Inside a slide's moving carriage a fixed steel sealing strip, 50 mm wide and 0.15 mm thick, is lifted over a hump and slides across two rubbing pads, one at each end of the crest. Take the line through a pad's two M3 threads, 11 mm apart across the strip, as datum. The strip's underside passes level, 5.5 mm above the seat, and from 2.1 mm outward of that line it curves down at 40 mm radius. The seat is a recess 23 mm wide, sunk 3.5 mm into the carriage's anodised aluminium web. It runs from 8.5 mm inward to 11 mm outward, where the web ends at the window that the strip passes through. Under the strip's edges the window's rounded corners carry the web on to 12 mm outward. Sliding speed reaches 2 m/s, dry, with some cardboard dust, and the strip must not be scratched. That makes 1,000 pads a year.

Dry rubbing on thin steel at 2 m/s calls for a plastic that slides without grease, so the pad is acetal. A thousand a year with a simple outline are milled from plate; a mould would not pay.

The top is flat for the first 7 mm and then follows the strip's own 40 mm radius, cut with a ball mill. The strip so lies on a surface and not on an edge, which would crease it and wear a groove.

The pad is 18 mm long, 22.5 mm wide and 5.5 mm high, with 0.5 mm play across the recess. Its outer 2 mm stand free over the window. Its screw heads sit in 6 mm counterbores with 2.3 mm of acetal under them. A low button head then stays about 1.5 mm below the strip. The web comes nearer: it lies 2 mm under the level strip, but only 1 mm under the bend where it ends, and 0.75 mm at the window's corners. So the web and not the screws limits the wear: a pad must be changed before 0.5 mm has worn off, or the strip's edges come to rub on the aluminium and are scratched. Turned half round, the same pad serves the other end.

The part in build123d (millimetres):

```python
"""Wear pad. Its origin lies between its screws; toward +X its top follows the strip's bend."""

from math import acos, degrees, radians, sin
from build123d import *

BODY_H = 82
CLEAR = {3: 3.4, 4: 4.5, 5: 5.5, 6: 6.6}
CBORE = {3: 6, 4: 7.5, 5: 9.5, 6: 11}
STRIP_TOP_Z, STRIP_R, TOUCH_X = 90, 40, 73  # the hump inside the table
STRIP_ANGLE = degrees(acos(1 - (STRIP_TOP_Z - BODY_H) / (2 * STRIP_R)))
CREST_X = TOUCH_X - 2 * STRIP_R * sin(radians(STRIP_ANGLE))
PAD_FROM = 31
PAD_L = 18
PAD_W = 22.5
PAD_Z = 84.5
PAD_SCREW_X = 36
PAD_SCREW_Y = 5.5
PAD_GRIP = 2.3
HANGS = (Align.CENTER, Align.CENTER, Align.MAX)
CUT = Mode.SUBTRACT
BOTH = (-1, 1)


def bore(d, depth):
    Cylinder(d / 2, depth, align=HANGS, mode=CUT)


PAD_H = STRIP_TOP_Z - PAD_Z

with BuildPart() as pad:
    with BuildSketch(Plane.XZ):
        with Locations((CREST_X - PAD_SCREW_X, PAD_H - STRIP_R)):
            Circle(STRIP_R)
            Rectangle(PAD_L, STRIP_R, align=(Align.MAX, Align.MIN))
        with Locations((PAD_FROM - PAD_SCREW_X, 0)):
            Rectangle(PAD_L, PAD_H, align=Align.MIN, mode=Mode.INTERSECT)
    extrude(amount=PAD_W / 2, both=True)
    with Locations(*[(0, s * PAD_SCREW_Y, PAD_H) for s in BOTH]):
        bore(CLEAR[3], PAD_H)
        bore(CBORE[3], PAD_H - PAD_GRIP)

result = pad.part
```
